Wire pan ledges in a food holding cabinet hook into upright supports on the side walls. Design one support; it must come off by hand for washing.

- Two headed rivets stand on the wall, 630 mm apart: neck 6 mm, head 11 mm, 1.8 mm free under the head. The datum is the lower rivet.
- Room: 30 mm below the lower rivet, 40 mm above the upper one, 41 mm to either side.
- Pans 530 mm wide pass between the supports of two walls 596 mm apart.
- Six ledges, 114 mm apart, movable in half steps. The lowest wire's centre is 9 mm below the datum.
- Each ledge end is 7.94 mm wire, bent up at 10 mm radius into a tip 36 mm high that stands behind the support's face. It must not slide out when a pan is pulled.
- One end brings up to 75 N, acting 115 mm in front of the face.
- Moist air at 85 °C, detergent.
- 16,000 a year.

At 16,000 a year, a constant section with repeated slots suits roll forming from punched coil. I use stainless 304, 1.52 mm thick.

The section is a C, 36 mm wide and 26 mm deep. One leg lies on the wall and the other takes the hooks. A pan 530 mm wide then has 7 mm free on each side.

The wall leg has two keyholes. The support lifts 10 mm and comes off the rivet heads; its length of 675 mm leaves room for that above.

The front leg has eleven slots, 57 mm apart. Each begins as an entry 44 mm high, enough for the 40 mm of hook. The wire then moves 12 mm sideways and drops 8 mm into a pocket 9 mm wide. That step stops the ledge from sliding out with a pan. The load does the rest: it presses the tip against the back of the face and the wire down into the pocket.

The part in FreeCAD (millimetres):

```python
"""Upright. z = 0 is its foot, 25 mm below the datum rivet; x = 0 is the wall."""

import FreeCAD as App
import Part
from FreeCAD import Vector

PLATE = 1.52
LEVELS = 6
LEVEL_PITCH = 114
UPRIGHT_L = 675
UPRIGHT_W = 36
UPRIGHT_D = 26
UPRIGHT_KEYS = (25, 655)
FIRST_SLOT = 13
SLOT_W, SLOT_H, SLOT_SHIFT, SLOT_LIFT, POCKET_H = 9, 44, 12, 9, 24
SPACER_NECK = 6
SPACER_HEAD = 11
KEY_DROP = 10
KEY_PLAY = 0.5


def keyholes(body, heights):
    """Cut keyholes, with the neck above the head, through the wall at x = 0."""
    neck = SPACER_NECK + 2 * KEY_PLAY
    for z in heights:
        top = z - KEY_PLAY
        bottom = z - KEY_DROP
        sides = Part.makePolygon([
            Vector(-3, neck / 2, top),
            Vector(-3, neck / 2, bottom),
            Vector(-3, -neck / 2, bottom),
            Vector(-3, -neck / 2, top),
        ])
        arc = Part.Arc(
            Vector(-3, -neck / 2, top),
            Vector(-3, 0, top + neck / 2),
            Vector(-3, neck / 2, top),
        )
        outline = Part.Wire(sides.Edges + [arc.toShape()])
        body = body.cut(Part.Face(outline).extrude(Vector(6, 0, 0)))
        head = Part.makeCylinder(
            (SPACER_HEAD + 3 * KEY_PLAY) / 2, 6, Vector(-3, 0, bottom), Vector(1, 0, 0)
        )
        body = body.cut(head)
    return body


def rounded_box(width, corner, radius):
    """Make a box as long as the upright, with its two upright edges at -y rounded."""
    box = Part.makeBox(width, UPRIGHT_W, UPRIGHT_L, corner)
    edges = [
        e for e in box.Edges
        if abs(e.CenterOfMass.z - UPRIGHT_L / 2) < 1e-6
        and abs(e.CenterOfMass.y - corner.y) < 1e-6
    ]
    return box.makeFillet(radius, edges)


front = -UPRIGHT_W / 2 + 6
pockets = [FIRST_SLOT + k * LEVEL_PITCH / 2 for k in range(2 * LEVELS - 1)]

# Channel, open to one side, towards +y
inside = rounded_box(UPRIGHT_D - 2 * PLATE, Vector(PLATE, front + PLATE, 0), PLATE)
upright = rounded_box(UPRIGHT_D, Vector(0, front, 0), 2 * PLATE).cut(inside)

upright = keyholes(upright, UPRIGHT_KEYS)

# Stepped slots: a long slot to enter, a passage sideways and a pocket to rest in
step = SLOT_LIFT - 1
points = [
    (-SLOT_W / 2, 0),
    (SLOT_W / 2, 0),
    (SLOT_W / 2, step),
    (SLOT_SHIFT + SLOT_W / 2, step),
    (SLOT_SHIFT + SLOT_W / 2, step + SLOT_H),
    (SLOT_SHIFT - SLOT_W / 2, step + SLOT_H),
    (SLOT_SHIFT - SLOT_W / 2, POCKET_H),
    (-SLOT_W / 2, POCKET_H),
]
outline = Part.makePolygon([Vector(UPRIGHT_D - 3, y, z) for y, z in points + points[:1]])
slot = Part.Face(outline).extrude(Vector(6, 0, 0))
for z in pockets:
    upright = upright.cut(slot.translated(Vector(0, 0, z)))

result = upright.removeSplitter()
Part.show(result)
```
